A robot keeps its position counts with a small battery board. The board must come out from the rear of the base, without removing the main connector plate.

- Close a window 116 x 33 mm in that 4 mm plate. The datum is the window's centre.
- The plate has M4 threads at (±64, ±11).
- A 1 mm rubber gasket lies between, squeezed to 0.8.
- Carry the board, 112 x 30 mm, inside the window on four M3 standoffs at (±52, ±11).
- Neighbouring fittings leave a field of 150 x 45 mm round the centre.
- Workshop dust and splashes outside; no load but handling.
- 240 a year.

This is a flat lid that doubles as the board's carrier, so battery and hatch come away in one piece. Flat S235 sheet, laser cut and zinc plated, needs no tool and no bend.

The outline is 140 x 43 mm. It laps the window by 12 mm at the ends and 5 mm along the sides, which gives the gasket a continuous band. At 3 mm thick the plate can't press a solid rubber gasket from its four corner screws alone. Squeezed by a fifth, such rubber pushes back with about 1 N/mm², or 10 N per mm of length over the two 5 mm bands. Between screws 128 mm apart that would bow the plate 1.7 mm, against 0.2 mm of squeeze, so the middle of the long sides would stay open to splashes. The gasket's designer is therefore asked for 1 mm closed-cell sponge rubber that takes this squeeze at 0.06 N/mm² or less. The bow is then 0.1 mm, and half the squeeze remains. Sponge this soft won't stop a screw, so the four go just over a quarter turn past first touch, which is 0.2 mm at their 0.7 mm pitch, and thread locker holds them there. The screw holes are 4.5 mm, for M4.

Four 3.4 mm holes take the standoff screws from outside. They lie within the gasket's window, so only the screw heads and the standoffs' ends close them, metal on metal; the thread locker sits further in. That is the weak point of the seal, so each head is set on a ring of sealant. The model below is of the plate alone. Corners are rounded to 4 mm for the hand.

CAD program (CadQuery, mm):

```python
"""Battery hatch."""

import cadquery as cq

CLEAR = {3: 3.4, 4: 4.5, 5: 5.5, 6: 6.6, 8: 9, 10: 11, 12: 13.5, 16: 18}


def corners(dx, dy, at=(0, 0)):
    return [(at[0] + i * dx, at[1] + j * dy) for i, j in ((1, 1), (-1, 1), (-1, -1), (1, -1))]


BOARD_HOLES = corners(52, 11)
HATCH_SCREWS = corners(64, 11)

# Stiff enough for a gasket of closed-cell sponge, not of solid rubber; the standoff screws' heads sit on sealant
hatch = (
    cq.Workplane("XY")
    .box(140, 43, 3, centered=(True, True, False))
    .edges("|Z")
    .fillet(4)
    .faces(">Z")
    .workplane(origin=(0, 0, 3))
    .pushPoints(HATCH_SCREWS)
    .hole(CLEAR[4])
    .faces(">Z")
    .workplane(origin=(0, 0, 3))
    .pushPoints(BOARD_HOLES)
    .hole(CLEAR[3])
)

result = hatch
```
